- Backs up a handle socket from inside a pool robot's body wall, and takes the handle's twisting load through that wall.
- Yearly need: 100,000.
- Datum: socket axis on the wall's inner face.
- Wall: ASA, 3 mm, with four 7.25 mm holes on a 9.5 mm radius at 90° steps.
- Socket, outside the wall: a 7.25 mm pocket, 4 mm deep, over each hole. A 3.5 mm thread-forming screw comes in through each pocket and reaches 3.5 mm past the wall's inner face.
- Load at 150 N of lift on the handle: 6 N·m about the datum axis plus 75 N across it.
- The screws must pull socket and wall together with no gap.
- Works wet, in chlorinated or salt water.

If screws alone held the socket, the twist would rest on friction and on threads in shear. Here four 7 mm dowels, in one piece with the backer, pass through the wall into the socket. Each takes 6,000 / (4 × 9.5) + 75 / 4 = 177 N. Around its pilot a dowel has about 32 mm² of section, so the shear is 5.5 MPa.

They stand 6.7 mm tall, 0.3 mm short of the pocket's floor, so the screws clamp the wall and do not just draw dowel against socket. The tips are chamfered to find the holes.

The base is a cross, 3 mm thick and 29.4 mm over its arms, with material only where the dowels need it. Bosses behind the dowels carry the pilots to 12.7 mm deep, so each screw has about 10 mm of thread. PBT-GF30 keeps its stiffness in water. It is injection moulded, with core pins for the pilots.

CAD program (CadQuery, mm):

```python
"""Socket backer. A cross inside the body's wall. Its four dowels reach through the wall into the socket and carry the handle's torque; they end short, so the screws clamp the wall."""

import math
import cadquery as cq

WALL = 3
SEAM = 0.3  # gap between a dowel's tip and its pocket's floor
PILOT = 2.8
BOSS = 7.4
SOCKET_SCREW = 9.5
BACKER = 6
BACKER_DOWEL = (7, 4)
BACKER_DOWELS = 4
LEAD_IN = 0.4  # chamfer on the dowels' tips


def tan(degrees):
    return math.tan(math.radians(degrees))


def polar(radius, degrees):
    return (radius * math.cos(math.radians(degrees)), radius * math.sin(math.radians(degrees)))


def peg(at, d, z0, z1, draft=0.5):
    """A round boss or hole of diameter d at z0 that narrows toward z1 by its draft."""
    height = abs(z1 - z0)
    return cq.Workplane(
        obj=cq.Solid.makeCone(
            d / 2,
            d / 2 - height * tan(draft),
            height,
            cq.Vector(at[0], at[1], z0),
            cq.Vector(0, 0, 1 if z1 > z0 else -1),
        )
    )


def evenly(count):
    return [360 * k / count for k in range(count)]


DOWELS = [polar(SOCKET_SCREW, a) for a in evenly(BACKER_DOWELS)]

end = SEAM - WALL - BACKER_DOWEL[1]
slot = (2 * SOCKET_SCREW + BOSS + 3, BOSS + 3)
backer = (
    cq.Workplane("XY")
    .slot2D(*slot)
    .extrude(WALL)
    .union(cq.Workplane("XY").slot2D(*slot, angle=90).extrude(WALL))
)
for s in DOWELS:
    backer = (
        backer.union(peg(s, BOSS, WALL, BACKER, 1))
        .union(peg(s, BACKER_DOWEL[0], 0, end + LEAD_IN, 0.5))
        .union(peg(s, BACKER_DOWEL[0] - 0.11, end + LEAD_IN, end, 45))
        .cut(peg(s, PILOT + 0.1, end, BACKER))
    )

result = backer
```
